This is the label-side half of an optical plug's shielding shell. It closes on a base half and guides the release slider. Positions: x toward the nose from the head shoulder, y from the centreline, z up from the seam.

- Base: dowels 1.4 diameter, 1 high at (−0.6, ±7.1); M1.6 threads at (−3.7, ±6.2) and (40.5, ±7.2). Screws are 8 long with 2.4 countersunk heads and may enter the base 3.2 to 3.8.
- Cage: takes a plug 18.35 wide with its top at z 4.25; flaps catch both flanks at x 18.6, 125 N in all, shared with the base.
- Board: back at z 2.0; 13 wide from x 3 to 24, 15.5 to x 38.7, 11 to x 42.3 and 16.4 to x 50.7; hot at x 19 to 21.5; a 10 x 9 x 1 pad cools it, pressed to 0.8.
- Slider: 0.4 sheet bridging the top from x −18 to −12, no higher than z 5.75. Each arm's lug (x 9.6 to 11.3, z up to 3.5) must stop after 2.3 rearward travel, at 45 N.
- Springs: one a side, 1.8 diameter, from x −13.8 to −5.6 at y ±7.6, z 0.5. They push the slider forward; when it is pulled back, crests on its arms lift the cage's flaps.
- Cable end: the anchor's hexagonal flange, 8 across the flats that face up and down, lies at x −14.2 to −12.8 and brings in the cable's pull of 125 N, shared with the base. The boot's collar, 9.4 wide and 8 high, lies at x −16.8 to −15.3.
- Gasket: conductive cord, 0.6 diameter, in a groove 0.48 deep in the base's seam. It presses on this half's seam face, and its end on the anchor's flange.
- Label 31.5 x 15.2 x 0.1.
- Quantity: 200,000 a year.

Zinc die casting, plated with copper and nickel, gives shielding, heat flow and hard stops in one piece. Holes are drilled from the label side.

The lug pockets run from x = 7.3 to 11.3. A 1.7 mm lug therefore moves exactly 2.3 mm and meets metal at both ends. Behind the head the top drops to z = 5.25, so the slider's bridge passes over it with 0.1 mm to spare and ends flush with the head at 5.75.

A pedestal of 10 × 9 mm comes down to 0.8 mm from the board, right over the hot area, and squeezes the pad 20%.

The head is 1.5 mm higher than the nose. Its screws sit in wells 0.9 mm deep, so the same 8 mm screw reaches 3.2 mm into the base there and 3.8 mm at the nose. The label lies in a recess 0.15 mm deep, below the face that slides in the cage. An arrow cut in the head shows the way out.

CAD program (CadQuery, mm):

```python
"""Cover."""

from math import cos, radians, tan
import cadquery as cq

WIDTH, HEIGHT, TIP = 18.35, 8.5, 52.4
STOP = TIP - 4.2
LATCH = STOP - 29.6  # the shoulders behind which the cage's flaps drop
LEAD_L, LEAD_DEPTH = 0.5, 0.3  # a lifted flap slides off over this chamfer
CARD_EDGE = STOP + 2.5
CARD_W = 16.4
CARD_Z = HEIGHT / 2 - 2.25  # the card's face on the label side
MOUTH = 44.6
LIP_END, LIP_W, LIP_T = 51.2, 13.7, 0.65  # the side walls end at MOUTH; the cover runs on as a lip
REAR = -18
STEP = -11.2
COVER_HEAD = 5.75
DRAFT, CORE_DRAFT, EDGE_R, PLAY = 0.6, 2.5, 0.3, 0.1
FLOOR, ROOM_FROM, ROOM_TO, NARROW = HEIGHT / 2 - 1, -11.4, 43.4, 5.4
BAY = (25, 37.7, 7)  # from, to and half width
ROOMS = [(ROOM_FROM, ROOM_TO, 3.7), (2, ROOM_TO, NARROW), BAY]
TRACK_GAP = 0.2  # between the nose's bulkheads and the board
DOWEL, DOWEL_D, DOWEL_H = (-0.6, 7.1), 1.4, 1  # cast on the base, to pilot the cover
ARROW_X, ARROW_R, ARROW_DEPTH = -6.5, 2.1, 0.3
LABEL_X, LABEL_SUNK = 20.75, 0.15
LABEL_L = 31.5
LABEL_W = 15.2
HEAD_SCREW, NOSE_SCREW = (-3.7, 6.2), (40.5, 7.2)
SCREW_D = 1.6
SCREW_HEAD = 2.4
SCREW_HOLE = 1.7
SCREW_SUNK = 0.05
WELL_D, WELL_Z = 3, COVER_HEAD - 0.9  # the head's screws sit in wells, so that one length serves all four
SHEET, BEND_R, ARM_R = 0.4, 0.4, 0.6
STROKE = 2.3  # brings the crest under the tip of the cage's flap
ARM_Y = 8.95
ARM_H = 4.6
GROOVE_Y = ARM_Y - SHEET / 2 - PLAY
RAMP_X = 13.4
VALLEY_X = 18.2
SLOT_END = 22.3
POCKET_Y = 7.8
CREST_H = 2.2
LUG_FROM, LUG_TO, LUG_H = 9.6, 11.3, 1.2
FINGER_X = -5.6
SPRING_D = 1.8
SPRING_L = 8.2
SPRING_Y, SPRING_Z, SPRING_POCKET = 7.6, 0.5, SPRING_D / 2 + PLAY  # it lies deeper in the cover than its axis
FLANGE_X, FLANGE_AF, FLANGE_T = -14.2, 8, 1.4  # a hexagon, so that the cable can't twist the fibres
FLANGE_D = FLANGE_AF / cos(radians(30))
FLANGE_PLAY = 0.25  # before the flange, at the floor of its drafted slot; the gasket's end holds it against the rear wall
SHOULDER_D = 4.2
COLLAR_FROM, COLLAR_TO, COLLAR_W, COLLAR_H, NECK_D = -16.8, -15.3, 9.4, 8, 6.8
BOARD_FROM, BOARD_REAR_W, BOARD_WIDE, BOARD_BAY_W = 3, 13, 24, 15.5
NOTCH_FROM, NOTCH_TO, BOARD_NECK_W = NOSE_SCREW[0] - 1.8, NOSE_SCREW[0] + 1.8, 11  # round the screw bosses
PAD = (10, 9)
PAD_X = 22.2
PAD_GAP = 0.8
PAD_R = 1
UP, DOWN = (0, 0, 1), (0, 0, -1)


def both_sides(corners):
    return [*corners, *((x, -y) for x, y in corners[::-1])]


def strip(x0, x1, y0, y1, r=0, z=0):
    sketch = cq.Sketch().rect(x1 - x0, y1 - y0)
    if r:
        sketch = sketch.vertices().fillet(r).reset()
    return cq.Workplane("XY", origin=((x0 + x1) / 2, (y0 + y1) / 2, z)).placeSketch(sketch)


def pair(x, y):
    return [(x, y), (x, -y)]


def cones(points, z, r, height, draft, direction):
    cone = cq.Solid.makeCone(r, r - height * tan(radians(draft)), height, cq.Vector(0, 0, z), cq.Vector(*direction))
    return cq.Workplane("XY").pushPoints(points).eachpoint(lambda loc: cone.moved(loc), True)


def block(x0, x1, half, height, r=EDGE_R, corner=0, draft=DRAFT):
    return strip(x0, x1, -half, half, corner).extrude(height, taper=draft).faces(">Z").edges().fillet(r)


def shell_half(tip, lip_t, head, rear, spring_z):
    """What base and cover share, standing on the seam."""
    out = WIDTH
    ramp, valley, lead = RAMP_X - STROKE, VALLEY_X - STROKE - ARM_R, LATCH + LEAD_L
    # groove of the slider's arm, with the latch pocket and its shoulder
    flank = (
        cq.Workplane("XY")
        .polyline([(STEP - 1, GROOVE_Y), (ramp, GROOVE_Y), (valley, POCKET_Y), (LATCH, POCKET_Y),
                   (LATCH, WIDTH / 2 - LEAD_DEPTH), (lead, WIDTH / 2), (lead, out), (STEP - 1, out)])
        .close()
        .extrude(ARM_H / 2 + PLAY)
        .union(strip(valley + 1, SLOT_END, POCKET_Y, out, 0.4).extrude(CREST_H / 2 + PLAY))
        .union(strip(FINGER_X - SPRING_L, FINGER_X + SHEET + 2 * PLAY, SPRING_Y - SPRING_POCKET, out)
               .extrude(spring_z + SPRING_POCKET))  # spring pocket
    )
    half = (
        block(STEP, tip, WIDTH / 2, HEIGHT / 2)
        .union(block(STEP, 0, WIDTH / 2, head))
        .union(block(REAR, STEP + 1, GROOVE_Y, rear, BEND_R))
        .cut(flank)
        .cut(flank.mirror("XZ"))
        .cut(strip(MOUTH, TIP + 1, -out, out).extrude(HEIGHT / 2 - lip_t, taper=CORE_DRAFT))
    )
    for x0, x1, y in ROOMS:
        half = half.cut(block(x0, x1, y, FLOOR, 0.4, 0.8, CORE_DRAFT))
    # Seats of the boot's collar and the anchor's flange
    for x0, x1, w, h in ((COLLAR_FROM, COLLAR_TO, COLLAR_W, COLLAR_H), (FLANGE_X, FLANGE_X + FLANGE_T + FLANGE_PLAY, FLANGE_D, FLANGE_AF)):
        half = half.cut(strip(x0 - 0.15, x1 + 0.15, -w / 2 - 0.25, w / 2 + 0.25, 0.4).extrude(h / 2 + PLAY, taper=2))
    for x0, x1, d in ((REAR - 1, COLLAR_TO - 0.5, NECK_D), (COLLAR_FROM, ROOM_FROM + 1, SHOULDER_D + PLAY)):
        half = half.cut(cq.Workplane("YZ", origin=(x0, 0, 0)).circle(d / 2).extrude(x1 - x0))
    return half


def board_corners():
    """The board's plan: narrow between the latch pockets, and notched at the nose screws."""
    steps = [(BOARD_FROM, BOARD_WIDE, BOARD_REAR_W), (BOARD_WIDE, NOTCH_FROM, BOARD_BAY_W),
             (NOTCH_FROM, NOTCH_TO, BOARD_NECK_W), (NOTCH_TO, CARD_EDGE, CARD_W)]
    return both_sides([(x, w / 2) for x0, x1, w in steps for x in (x0, x1)])


def board_seat(height, r=0.6):
    corners = [cq.Vector(x, y, 0) for x, y in board_corners()]
    plan = cq.Face.makeFromWires(cq.Wire.makePolygon(corners, close=True))
    plan = plan.fillet2D(r, plan.Vertices())
    seat = plan.outerWire().offset2D(PLAY, "arc")[0]
    return cq.Workplane(obj=cq.Solid.extrudeLinear(seat, [], cq.Vector(0, 0, height)))


def cover_casting():
    top = HEIGHT / 2
    lip_root = MOUTH + (top - LIP_T) * tan(radians(CORE_DRAFT))
    cover = shell_half(LIP_END, LIP_T, COVER_HEAD, COVER_HEAD - SHEET - PLAY, SPRING_Z)
    cover = cover.cut(cones(pair(*DOWEL), 0, (DOWEL_D + PLAY) / 2, DOWEL_H + 0.3, 2 * CORE_DRAFT, UP))
    cover = cover.cut(cones(pair(*HEAD_SCREW), COVER_HEAD, WELL_D / 2, COVER_HEAD - WELL_Z, 2 * CORE_DRAFT, DOWN))
    # their countersinks are cast
    cover = cover.cut(cones(pair(*HEAD_SCREW), WELL_Z, SCREW_HEAD / 2 + SCREW_SUNK, (SCREW_HEAD - SCREW_D) / 2 + PLAY, 45, DOWN))
    # pedestal of the thermal pad
    pedestal = (
        strip(-PAD[0] / 2, PAD[0] / 2, -PAD[1] / 2, PAD[1] / 2, PAD_R)
        .extrude(FLOOR - CARD_Z - PAD_GAP, taper=2 * CORE_DRAFT)
        .rotate((0, 0, 0), (1, 0, 0), 180)
        .translate((PAD_X, 0, FLOOR))
    )
    cover = cover.union(pedestal)
    beside_lip = strip(lip_root, TIP, LIP_W / 2, WIDTH).extrude(top)
    cover = cover.cut(beside_lip).cut(beside_lip.mirror("XZ"))
    # pockets whose ends stop the slider's lugs
    lug_pocket = strip(LUG_FROM - STROKE, LUG_TO, GROOVE_Y, WIDTH).extrude(ARM_H / 2 + LUG_H + PLAY)
    cover = cover.cut(lug_pocket).cut(lug_pocket.mirror("XZ"))
    # the board's seat
    cover = cover.cut(board_seat(CARD_Z + PLAY))
    cover = cover.cut(strip(NOTCH_TO - PLAY, TIP, -CARD_W / 2 - PLAY, CARD_W / 2 + PLAY, 0.7).extrude(CARD_Z + TRACK_GAP))
    label_l, label_w = LABEL_L + 0.4, LABEL_W + 0.4
    cover = cover.cut(
        strip(LABEL_X - label_l / 2, LABEL_X + label_l / 2, -label_w / 2, label_w / 2, 0.6, top - LABEL_SUNK).extrude(LABEL_SUNK)
    )
    # arrow that points the way out
    arrow_plane = cq.Plane(origin=(ARROW_X, 0, COVER_HEAD - ARROW_DEPTH), xDir=(-1, 0, 0), normal=UP)
    return cover.cut(cq.Workplane(arrow_plane).polygon(3, 2 * ARROW_R).extrude(ARROW_DEPTH))


cover = cover_casting()
cover = (
    cover.copyWorkplane(cq.Workplane("XY", origin=(0, 0, WELL_Z)))
    .pushPoints(pair(*HEAD_SCREW))
    .hole(SCREW_HOLE)
)
cover = (
    cover.copyWorkplane(cq.Workplane("XY", origin=(0, 0, HEIGHT / 2)))
    .pushPoints(pair(*NOSE_SCREW))
    .cskHole(SCREW_HOLE, SCREW_HEAD + 2 * SCREW_SUNK, 90)
)

result = cover
```
